This is the inner half of a toy car's rear gearbox; it carries the drive motor and closes against a cover. Take the rear axle's centre as datum, with x forward, y up and depth inward from the cover's outer face. The cover meets it at depth 3.4. A 2 mm gear pin, 10 long, stands at (3.5, 13.0) from depth 0.1, and the motor's axis is at (14.5, 13.0) with its face at 10.2. The motor is 24 mm across, 18.3 over its upper and lower flats and 27 long, with a 6.2 mm boss. A stop on the chassis, about 0.2 behind the motor, keeps it from backing out of the case.

The axle has a 4.6 mm collar. Its gear has a radius of 11.4 and ends at depth 7.65; the pin's gear needs a thrust face at 7.55. Below y = -2 the case stands in a pit from x = -13.7 to 13.7, 13.5 deep under the axle and open to depth 9.3. The axle sees 0.25 N m, and hair must stay out. One vertical screw at x = -8.5, depth 13, fixes it to a chassis boss that ends at y = 4.5. 100,000 a year.

One ABS moulding holds both the motor and the inner end of the gear pin, so the centre distance of the first gear pair comes from a single tool.

- **Gear room:** open toward the cover, with a 1.2 mm floor that ends at depth 9, inside the pit. A pad 0.25 mm high gives the pin's gear its thrust face at 7.55 and keeps the rest of the wheel off the floor.
- **Motor pocket:** it follows the motor's flats, which stop it from turning, and surrounds it from depth 10.2 to 26. The rest of the can stays open.
- **Holes:** 5.2 mm clears the axle's collar, and 6.25 mm centres the motor's boss. The pin's hole runs through to the motor's face, which keeps the pin in.
- **Fixing:** two bosses take the cover's screws. An ear 1.6 mm thick, with an open-ended slot, takes the vertical one.

The gear room is formed by the core and the motor pocket by the cavity, so no slide is needed.

CAD program (CadQuery, mm):

```python
"""Gear case."""

from math import cos, radians, sin, sqrt, tan
import cadquery as cq

THIN = 1.2
DRAFT, DEEP_DRAFT, PIN_DRAFT = 1, 0.6, 0.8
THIN_ROUND = THIN / 2
PIN_D = 2
PILOT_D = 1.85
CLEAR_D = 2.5
BOSS_D = 4.6
MODULE = 0.5
PINION_T = 8
REAR_BIG_T, REAR_SMALL_T, AXLE_T = 36, 10, 44  # 19.8 to 1
THRUST_H = 0.25  # height of the pad that keeps the pin's gear off the floor
AXLE_SEAT = (3.4, 4.6, 1)
MOTOR_D = 24
MOTOR_FLATS = 18.3
MOTOR_BOSS_D = 6.2
CASE_SPLIT = 3.4
CASE_W = 9
CASE_SEAT = 10.2
CASE_POCKET = 26
CASE_R, CASE_FRONT, CASE_TOP, CASE_STEP = 13.2, 28, 24.6, 2
LAY_ANGLE = 75
LAY_PIN = tuple(MODULE * (REAR_SMALL_T + AXLE_T) / 2 * f(radians(LAY_ANGLE)) for f in (cos, sin))
REAR_MOTOR = (LAY_PIN[0] + MODULE * (PINION_T + REAR_BIG_T) / 2, LAY_PIN[1])
CASE_SCREWS, EAR, EAR_T = ((-9.4, 20.8), (24.2, 13)), (-8.5, 4.5, 13), 1.6


def pin(d, z0, z1, at=(0, 0), draft=DRAFT):
    """A round boss or core pin, d across at z0, that narrows toward z1; a negative draft widens it."""
    length = abs(z1 - z0)
    return cq.Solid.makeCone(d / 2, d / 2 - length * tan(radians(draft)), length,
                             cq.Vector(*at, z0), cq.Vector(0, 0, z1 - z0))


def pilot(z0, z1, at):
    """The hole that a tapping screw enters at z0."""
    return pin(PILOT_D, z0, z1, at, PIN_DRAFT)


def drafted(wire, z0, z1, inset=0.0, draft=DRAFT):
    """A flat outline, drawn in by inset, as a solid from z0 that narrows toward z1; a negative draft widens it."""
    lean = abs(z1 - z0) * tan(radians(draft))
    ends = [(wire.offset2D(-k, "intersection")[0] if k else wire).moved(cq.Location((0, 0, z)))
            for z, k in ((z0, inset), (z1, inset + lean))]
    return cq.Workplane(obj=cq.Solid.makeLoft(ends, True))


def motor_section(grow=0.0):
    r, y = MOTOR_D / 2 + grow, MOTOR_FLATS / 2 + grow
    x = sqrt(r**2 - y**2)
    return (
        cq.Workplane("XY", origin=(*REAR_MOTOR, 0))
        .moveTo(-x, -y)
        .lineTo(x, -y)
        .threePointArc((r, 0), (x, y))
        .lineTo(-x, y)
        .threePointArc((-r, 0), (-x, -y))
        .close()
        .val()
    )


def case_outline():
    return (
        cq.Workplane("XY")
        .moveTo(-CASE_R + 12, -CASE_R)
        .lineTo(CASE_R - 12, -CASE_R)
        .tangentArcPoint((12, 12))
        .lineTo(CASE_R, CASE_STEP - 2)
        .tangentArcPoint((2, 2))
        .lineTo(CASE_FRONT - 6.5, CASE_STEP)
        .tangentArcPoint((6.5, 6.5))
        .lineTo(CASE_FRONT, CASE_TOP - 3.8)
        .tangentArcPoint((-3.8, 3.8))
        .lineTo(-CASE_R + 3.8, CASE_TOP)
        .tangentArcPoint((-3.8, -3.8))
        .lineTo(-CASE_R, -CASE_R + 12)
        .tangentArcPoint((12, -12))
        .close()
        .val()
    )


ear_x, ear_y, ear_z = EAR

# floor and motor tower, trimmed to the outline of the case
case = (
    cq.Workplane("XY", origin=(0, 0, CASE_SPLIT))
    .rect(80, 80)
    .extrude(CASE_W - CASE_SPLIT)
    .union(drafted(motor_section(1.5), CASE_W - 0.5, CASE_POCKET, draft=0.7))
    .edges(cq.selectors.BoxSelector((-39, -39, CASE_W - 0.1), (39, 39, CASE_W + 0.1)))
    .fillet(THIN_ROUND)
    .intersect(drafted(case_outline(), CASE_SPLIT, CASE_POCKET + 1, draft=PIN_DRAFT))
)

# rooms for the motor and the gears
motor_room = drafted(motor_section(0.05), CASE_SEAT, CASE_POCKET, draft=-DEEP_DRAFT)
gear_room = drafted(case_outline(), CASE_SPLIT, CASE_W - THIN, THIN)
case = (
    case
    .cut(motor_room.faces("<Z").edges().fillet(THIN_ROUND))
    .cut(gear_room.faces(">Z").edges().fillet(THIN_ROUND))
)

for at in CASE_SCREWS:
    case = case.union(pin(5.8, CASE_W - 0.5, CASE_SPLIT, at))
case = case.union(pin(5, CASE_W - 0.5, CASE_W - THIN - THRUST_H, LAY_PIN))  # thrust pad of the lay gear
case = case.union(pin(BOSS_D, CASE_W - 0.5, CASE_SEAT, CASE_SCREWS[0]))

# ear with a screw slot that is open at the top
ear = (
    cq.Workplane("XY", origin=(ear_x, ear_y + EAR_T / 2, CASE_W - 0.5))
    .rect(6.8, EAR_T + 0.08)
    .extrude(ear_z + 3 - (CASE_W - 0.5), taper=0.5)
)
slot_low = CLEAR_D / 2
slot_high = slot_low + 4 * tan(radians(2))
ear_plane = cq.Workplane("XZ", origin=(ear_x, 0, ear_z))
ear_hole = ear_plane.circle(CLEAR_D / 2).extrude(-10)
ear_slot = (
    ear_plane
    .polyline([(-slot_low, 0), (slot_low, 0), (slot_high, 4), (-slot_high, 4)])
    .close()
    .extrude(-10)
)
case = case.union(ear).cut(ear_hole).cut(ear_slot)

for at in CASE_SCREWS:
    case = case.cut(pilot(CASE_SPLIT, CASE_SEAT - 1, at))
for d, at in ((AXLE_SEAT[1] + 0.6, (0, 0)), (PIN_D + 0.04, LAY_PIN), (MOTOR_BOSS_D + 0.05, REAR_MOTOR)):
    case = case.cut(cq.Workplane("XY").moveTo(*at).circle(d / 2).extrude(CASE_SEAT + THIN_ROUND))

result = case
```
